The cover closes the top and both sides of a bench-top laboratory instrument, keeps hands from mains and 20 kV parts, and hides the edges of the rear panel; 600 are needed a year. It drops over a chassis 281 mm wide outside, whose front and rear walls end 204.5 mm above the table and its side walls at 46 mm, and whose rear face lies 443.5 mm behind its front face, and it is held at three M4 threads in each side, 69, 226 and 383 mm behind that front face and 33.5 mm above the table. It must be earthed through the chassis, stay stiff under a leaning hand, fit a bay 230 mm high, and leave the rear panel clear from 12.5 mm inside the case's outline, where fans and sockets begin.

A leaning hand asks for stiffness, so I take 1.5 mm steel, three times as stiff as aluminium sheet of the same thickness. It weighs about 3.5 kg.

The sheet is laser-cut and folded to a U, 284 mm wide outside, which fits the 281 mm chassis with no play to rattle. The top stands at 208 mm, so its underside clears the chassis walls by 2 mm.

At the rear, three narrow rims turn inwards and cover the panel's edge. They reach 11.5 mm in from the outline, short of the fans and sockets. Their corners meet in open mitres about 0.4 mm wide, so nothing needs welding. The rims are folded before the sides, while the brake can still reach them.

Six 4.5 mm holes take the M4 screws. The cover is powder coated, with bare patches left where the screws press it on the chassis, for earth.

The part in OpenSCAD (millimetres):

```openscad
// Cover.

$fn = 96;

T = 1.5;     // sheet
BEND = 1.5;  // its inside radius
WIDTH = 284;
DEPTH = 445.5;
SKIRT = 18;
TOP = 208;
RIM = 11.5;
CLEAR = 4.5;  // M4 clearance
COVER_SCREWS = [69, 226, 383];
COVER_SCREW_Z = 33.5;

corner = T + BEND;
back = DEPTH - T - BEND;
gap = 0.3;
eps = 0.01;

function way(a, b) = (b - a) / norm(b - a);

// One face of the sheet, with radius r in its bends; all bends are square and turn the same way.
function face(corners, r) =
    let (n = len(corners) - 1, mid = BEND + T / 2)
    [
        corners[0] - (r - mid) * way(corners[1], corners[2]),
        for (i = [1 : n - 1])
            let (
                u = way(corners[i - 1], corners[i]),
                v = way(corners[i], corners[i + 1]),
                centre = corners[i] + mid * (v - u)
            )
            for (a = [0 : 360 / $fn : 90])
                centre + r * (u * sin(a) - v * cos(a)),
        corners[n] + (r - mid) * way(corners[n - 2], corners[n - 1])
    ];

// Bent sheet, from the corners of its middle line.
module fold(length, corners) {
    outside = face(corners, BEND + T);
    inside = face(corners, BEND);
    linear_extrude(length)
        polygon(concat(outside, [for (i = [len(inside) - 1 : -1 : 0]) inside[i]]));
}

difference() {
    union() {
        // top and sides
        translate([0, back, 0])
            rotate([90, 0, 0])
                fold(back - 0.5, [
                    [T / 2, SKIRT],
                    [T / 2, TOP - T / 2],
                    [WIDTH - T / 2, TOP - T / 2],
                    [WIDTH - T / 2, SKIRT]
                ]);

        // rear rim, along the top
        translate([corner + gap, 0, 0])
            rotate([90, 0, 90])
                fold(WIDTH - 2 * (corner + gap), [
                    [back - 2, TOP - T / 2],
                    [DEPTH - T / 2, TOP - T / 2],
                    [DEPTH - T / 2, TOP - RIM]
                ]);

        // rear rim, up the sides
        for (s = [[T / 2, RIM], [WIDTH - T / 2, WIDTH - RIM]])
            translate([0, 0, SKIRT])
                fold(TOP - SKIRT - corner - gap, [
                    [s[0], back - 2],
                    [s[0], DEPTH - T / 2],
                    [s[1], DEPTH - T / 2]
                ]);
    }

    // mitres of the rear rim
    translate([0, DEPTH + eps, 0])
        rotate([90, 0, 0])
            linear_extrude(T + 2 * eps)
                for (m = [[corner + 4, -45], [WIDTH - corner - 4, 45]])
                    translate([m[0], TOP - corner - 4])
                        rotate(m[1])
                            square([16, gap * sqrt(2)], center = true);

    // cover screws
    for (y = COVER_SCREWS)
        translate([-eps, y, COVER_SCREW_Z])
            rotate([0, 90, 0])
                cylinder(d = CLEAR, h = WIDTH + 2 * eps);
}
```
